In a robot's shoulder, a motor drives the input shaft of a reducer through a toothed belt. Design the pulley on the reducer's shaft.

- Belt: 3 mm pitch (3GT), 9 mm wide, 339 mm long. The motor's pulley has 32 teeth and guides the belt on its outer side only.
- The reducer gives 101:1; the whole drive should give 120:1.
- Shaft: 10 mm, with a 3 mm wide key, 10 mm long, standing 1.2 mm proud. The pulley sits against a shoulder.
- From that shoulder, a fixed part lies 0.5 mm inward, the flange of the motor's pulley 10 mm outward and the cover 14.5 mm outward.
- The belt is pushed on from the outside, together with the motor, with only 2 mm of slack.
- Peak torque on the shaft is 2.9 N m, at up to 4,800 rpm.
- The pulley must come off with hand tools.

The belt has to supply 120 / 101 = 1.19, and 38 teeth against 32 give that. At 2.9 N m the teeth pull 2.9 / 0.0181 = 160 N.

I turn it from 6061 aluminium, which is light on a shaft that keeps reversing, then mill the grooves, broach the keyway and anodise it. Beside the set screw's hole, the key presses on about 1.2 × 4.4 mm of hub with 2.9 / 0.005 = 580 N, or 110 MPa, which the alloy bears.

It has one flange only, 1 mm thick and 2 mm proud, on the inner side. A second flange outside would stop the belt, since 2 mm of slack can't lift it over. The motor's pulley guards the other edge. The body is 11 mm wide, so its teeth reach 1 mm past the belt. But the two flanges stand only 10 - 1 = 9 mm apart, which leaves a 9 mm belt no room to wander. The motor's pulley must be set 1 mm further out on its shaft before the belt goes on.

An M4 set screw bears on the key and stops the pulley sliding off. It sits below the grooves, under the belt.

The model, in CadQuery:

```python
"""J2 gear pulley."""

from math import pi
import cadquery as cq

LEAD_IN = 0.4  # chamfer on bores, spigots and shaft ends
KEY = (3, 1.4)  # DIN 6885, for the 10 mm shaft: width, depth in the hub
BELT_PITCH = 3
PITCH_LINE = 0.38
GROOVE = (2, 1.2)

teeth = 38
belt_width = 9
bore = 10
set_screw = 4
flange = 1

pulley_width = belt_width + 2
radius = round(teeth * BELT_PITCH / (2 * pi) - PITCH_LINE, 2)
screw_at = pulley_width / 2

rim = cq.Workplane("XY").circle(radius + 2).extrude(flange).edges("%CIRCLE").chamfer(LEAD_IN / 2)

wheel = (
    cq.Workplane("XY")
    .circle(radius)
    .extrude(pulley_width)
    .faces(">Z")
    .edges()
    .chamfer(LEAD_IN)
    .union(rim)
    .cut(cq.Workplane("XY").circle(bore / 2).extrude(pulley_width))
    .edges("%CIRCLE")
    .edges(cq.selectors.RadiusNthSelector(0))
    .chamfer(LEAD_IN)
)

screw_hole = cq.Workplane("YZ", origin=(0, 0, screw_at)).circle(set_screw / 2).extrude(radius + 1)

grooves = (
    cq.Workplane("XY")
    .workplane(offset=flange)
    .polarArray(radius - GROOVE[1] + 2, 0, 360, teeth)
    .slot2D(4, GROOVE[0])
    .extrude(pulley_width)
)

keyway = cq.Workplane("XY").box(bore / 2 + KEY[1], KEY[0], pulley_width, centered=(False, True, False))

result = wheel.cut(screw_hole).cut(grooves).cut(keyway)
```
